A hexacopter's hub clamps six arms between two plates; this is the top one. Five a year.

Datum: hub axis, x to the nose, y left, mm.
- Arms 14 wide lie at 30°, 90° and so on. Each has M3 bolts at radius 56 and 82, and 2 mm dowels at 63 and 88, pressed into the plate below.
- Each motor lifts 6 N at radius 215.
- A 140 × 45 battery lies on top, held by a 16 mm strap that runs lengthwise round this plate.
- A sphere chute needs a way 48 wide from x = 60 forward.
- M3 button screws, heads 5.7, are put in through this plate at (-47,±50), (47,-50) and (47,44); they seat on the plate below.
- An aerial connector with an 8 mm nut sits below (-27,-66); its lead comes up.
- Other leads pass up near (23,41) and (-24,-41).
- Room: a hexagon of 98 to its corners, which lie over the arms.

The plate has to hold down the arm's outer bolt against 6 × (215 − 56) / 26 = 37 N. Spread over a clamped joint, that is light work for 2 mm phenolic laminate, which the router cuts with every hole in one set-up.

I make the outline a hexagon of 94 mm to its corners, so that each corner covers an arm's outer dowel. With the corners rounded to 8 mm, about 3.7 mm of laminate remains beyond that hole. The dowels are pressed into the other plate, so here they get 2.05 mm slip holes; bolts get 3.4 mm.

The post screws pass through 6.5 mm holes, head and all, and the aerial has a 10 mm hole. The chute's notch has 6 mm radii inside, and the strap comes up through it. Two round windows of 18 mm let the leads through; three more of them, and two of 26 mm under the battery, take out weight.

The model, in build123d:

```python
"""Upper plate."""

import math
from build123d import *

M3_CLEAR = 3.4
DOWEL_SLIP = 2.05
ARM_ANGLES = [30, 90, 150, 210, 270, 330]
ARM_BOLTS = (56, 82)
ARM_DOWELS = (63, 88)
PLATE_R, PLATE_T = 94, 2
NOTCH_X, NOTCH_W, NOTCH_R = 60, 48, 6  # way of the chute through plates and canopy
WINDOW_R, WINDOW_D, WINDOW_ANGLES = 47, 18, [60, 120, 240, 300]
AERIAL_AT = (-27, -66)
POST_X = 47
POST_Y = 50
KEYED_POST_Y = 44  # the front left post stands further in, so that the dropper hangs one way round only
CUT = Mode.SUBTRACT


def sin(degrees):
    return math.sin(math.radians(degrees))


def cos(degrees):
    return math.cos(math.radians(degrees))


def polar(angle, radius):
    return radius * cos(angle), radius * sin(angle)


def span(u, v, mode=Mode.ADD, radius=0):
    """In the open sketch, the rectangle from u[0] to u[1] and from v[0] to v[1]."""
    with Locations((sum(u) / 2, sum(v) / 2)):
        if radius:
            RectangleRounded(abs(u[1] - u[0]), abs(v[1] - v[0]), radius, mode=mode)
        else:
            Rectangle(abs(u[1] - u[0]), abs(v[1] - v[0]), mode=mode)


def circles(points, d, mode=CUT):
    """In the open sketch, a circle at each point."""
    with Locations(*points):
        Circle(d / 2, mode=mode)


ARM_HOLES = [polar(a, r) for r in ARM_BOLTS for a in ARM_ANGLES]
DOWELS = [polar(a, r) for a in ARM_ANGLES for r in ARM_DOWELS]
POSTS = [(-POST_X, -POST_Y), (-POST_X, POST_Y), (POST_X, -POST_Y), (POST_X, KEYED_POST_Y)]


def hub_outline():
    with BuildSketch() as plan:
        RegularPolygon(PLATE_R, 6, rotation=ARM_ANGLES[0])
        fillet(plan.vertices(), 8)
        span((NOTCH_X, 2 * PLATE_R), (-NOTCH_W / 2, NOTCH_W / 2), CUT, NOTCH_R)
        circles([polar(a, WINDOW_R) for a in WINDOW_ANGLES], WINDOW_D)
        circles([(-WINDOW_R - 15, 0)], WINDOW_D)
        circles(ARM_HOLES, M3_CLEAR)
    return plan.sketch


with BuildPart() as plate:
    with BuildSketch():
        add(hub_outline())
        circles([(-30, 0), (30, 0)], 26)
        circles(DOWELS, DOWEL_SLIP)
        circles([AERIAL_AT], 10)
        circles(POSTS, 6.5)  # the posts' screws pass
    extrude(amount=PLATE_T)

result = plate.part
```
